This is the ring that the fingers turn to focus a camera lens, over 210 degrees between stops and with up to 1.5 N·m at each end; 60,000 are needed a year, for -20 to 50 °C. It is clamped to the front face of a collar, the datum, which has 26.0 mm radius and a spigot of 25.3 mm radius that stands 1.05 mm ahead, and a flat clamp of 26.5 mm radius presses from the front; the fixed body begins 4.4 mm behind the datum, and from it a 1.5 mm stop pin at 26.5 mm radius rises to between 2.5 and 2.2 mm behind the datum. A nose of 26.5 mm radius slides inside, its rear end between 3.9 and 10.9 mm ahead of the datum, and must stay covered, while a rubber grip 7.5 mm wide, moulded with 27.0 mm bore radius, is stretched on from the front.

Thin walls and several fits about one axis suit turning, so the ring is 6061-T6 tube, turned and black anodised.

An inward ledge 1.2 mm thick sits on the collar. It stands 0.15 mm proud of the spigot, so the clamp presses on the ledge first. Ahead of it the bore is 26.7 mm in radius, 0.2 mm clear of the nose, and runs 12.0 mm past the datum, so the nose stays covered by 1.1 mm.

The grip's groove has 27.5 mm radius, which stretches the rubber by 0.5 mm and leaves 0.8 mm of wall. The front lip slopes so that the grip can ride over it.

The stop is a recess milled into the rear end, 2 mm wide and 2.5 mm deep, with 0.75 mm of wall outside it. At 1.5 N·m the pin presses with 57 N on about 1.2 x 1.7 mm, or 28 MPa.

CAD program (CadQuery, mm):

```python
"""Focus ring. Z = 0 is its rear end and +Z points to the front, so the datum, the collar's front face, is at Z = 4.2.

Sizes that end in _Z are heights above the lens's mounting flange.
"""

import math
import cadquery as cq

PLAY = 0.05
EDGE = 0.2
LEAD_IN = 0.3
DOWEL_D = 1.5
THROW = 210
COLLAR_R = 26.05
LEDGE_Z = 20.1
LEDGE_T = 1.2
LEDGE_R = 25.4
STOP_R = 26.5
STOP_AT = 90
STOP_RECESS_W = 2
STOP_RECESS_H = 2.5
FOCUS_Z, FOCUS_L, FOCUS_R, FOCUS_BORE_R, LIP_R, LIP_H = 15.9, 16.2, 28.15, 26.7, 28.3, 0.7
GRIP_Z = 23.2
GRIP_R = 27.5
ROW_H = 2.5
ROWS = 3
STOP_ARC = math.degrees((STOP_RECESS_W - DOWEL_D) / 2 / STOP_R)
STOP_RECESS = STOP_R - 2 * PLAY, STOP_AT - THROW + STOP_ARC, STOP_AT - STOP_ARC, STOP_RECESS_W


def polar(radius, angle):
    return radius * math.cos(math.radians(angle)), radius * math.sin(math.radians(angle))


def arc_slot(radius, start, end, width):
    inner, outer, middle = radius - width / 2, radius + width / 2, (start + end) / 2
    return (
        cq.Workplane("XY")
        .moveTo(*polar(outer, start))
        .threePointArc(polar(outer, middle), polar(outer, end))
        .tangentArcPoint(polar(inner, end), relative=False)
        .threePointArc(polar(inner, middle), polar(inner, start))
        .tangentArcPoint(polar(outer, start), relative=False)
        .close()
    )


ledge, groove = LEDGE_Z - FOCUS_Z, GRIP_Z - FOCUS_Z
ring = (
    cq.Workplane("XZ")
    .polyline([
        (COLLAR_R, LEAD_IN), (COLLAR_R + LEAD_IN, 0), (FOCUS_R - EDGE, 0), (FOCUS_R, EDGE),
        (FOCUS_R, groove), (GRIP_R, groove), (GRIP_R, groove + ROWS * ROW_H),
        (LIP_R, groove + ROWS * ROW_H), (LIP_R, FOCUS_L - LIP_H), (FOCUS_BORE_R + LEAD_IN, FOCUS_L), (FOCUS_BORE_R, FOCUS_L - LEAD_IN),
        (FOCUS_BORE_R, ledge + LEDGE_T), (LEDGE_R, ledge + LEDGE_T), (LEDGE_R, ledge), (COLLAR_R, ledge),
    ])
    .close()
    .revolve(360, (0, 0, 0), (0, 1, 0))
)
# the stop pin runs in this recess
ring = ring.cut(arc_slot(*STOP_RECESS).extrude(STOP_RECESS_H))

result = ring
```
